This panel closes the rear of a welding robot's base and carries its sockets; 300 are needed a year. Seen from outside, with the opening's centre as datum, the opening measures 208 × 116 mm in a face 240 × 146 mm, with M5 threads at (±110, ±40) and (±50, ±66) and a flat rubber gasket between. A power socket at (-40, -10) needs a 108 × 35 mm cut-out and has M4 screws at ±65 and ±16 from its centre; a signal socket at (-30, 38) needs Ø20 and has four M3 screws on a 28 mm circle, at 45°. Inside, a circuit board centred on (54, 0) stands on four M3 studs, 5 mm long, at ±37 and ±47 from its centre, and an M4 earth screw sits at (-82, 44). Plugs are pulled by hand, amid grinding dust and spatter.

The panel has to hold two sockets, a board and an earth point, and press a gasket evenly. I make it from 5 mm S235, laser-cut, tapped in a jig and painted, with threads and earth point masked.

The thickness lets the plate carry its own threads: 5 mm gives seven turns of M4 and ten of M3. No nuts are needed inside, and everything can be mounted on the bench before the panel goes on.

The outline is 232 × 144 mm with 6 mm corners. It overlaps the opening by 12 mm at the sides and 14 mm above and below, which is the gasket's land. Eight Ø5.5 holes take the M5 screws. At the sides each leaves 3.25 mm of land toward the opening and as much toward the edge, so the gasket isn't broken at a screw.

CAD program (FreeCAD, mm):

```python
"""Connector panel."""

import math

import FreeCAD as App
import Part
from FreeCAD import Vector

CLEAR = {3: 3.4, 4: 4.5, 5: 5.5, 6: 6.6, 8: 9, 10: 11, 12: 13, 14: 15.5, 32: 32.5}


def polar(r, angle, at=(0, 0)):
    return at[0] + r * math.cos(math.radians(angle)), at[1] + r * math.sin(math.radians(angle))


def ring(pcd, count, start=0, at=(0, 0)):
    return [polar(pcd / 2, start + 360 * k / count, at) for k in range(count)]


def grid(us, vs):
    return [(u, v) for u in us for v in vs]


def both(size):
    return -size, size


PANEL_SIZE = (232, 144)
PANEL_T = 5
PANEL_SPOTS = grid(both(110), both(40)) + grid(both(50), both(66))
POWER_AT = (-40, -10)
POWER_CUT = (108, 35)
POWER_SPOTS = [(POWER_AT[0] + u, POWER_AT[1] + v) for u, v in grid(both(65), both(16))]
SIGNAL_AT, SIGNAL_CUT = (-30, 38), 20  # M23 square flange socket
SIGNAL_SPOTS = ring(28, 4, 45, SIGNAL_AT)
EARTH_AT = (-82, 44)
BOARD_AT = (54, 0)
BOARD_SPOTS = grid(both(37), both(47))
PANEL_TAPS = [
    (4, POWER_SPOTS), (3, SIGNAL_SPOTS), (3, [(BOARD_AT[0] + u, v) for u, v in BOARD_SPOTS]), (4, [EARTH_AT])]


def oblong(size, r, at=(0, 0)):
    """A plate of the panel's thickness with rounded corners, centred on at."""
    corner = Vector(at[0] - size[0] / 2, at[1] - size[1] / 2, 0)
    plate = Part.makeBox(size[0], size[1], PANEL_T, corner)
    return plate.makeFillet(r, [e for e in plate.Edges if e.BoundBox.ZLength > PANEL_T / 2])


def pierce(spots, d):
    """Cylinders that cut through the panel."""
    return [Part.makeCylinder(d / 2, PANEL_T + 2, Vector(u, v, -1)) for u, v in spots]


def panel_blank():
    blank = oblong(PANEL_SIZE, 6).cut(oblong(POWER_CUT, 3, POWER_AT))
    return blank.cut(pierce([SIGNAL_AT], SIGNAL_CUT) + pierce(PANEL_SPOTS, CLEAR[5]))


panel = panel_blank()
for d, spots in PANEL_TAPS:
    panel = panel.cut(pierce(spots, d))

result = panel
Part.show(result)
```
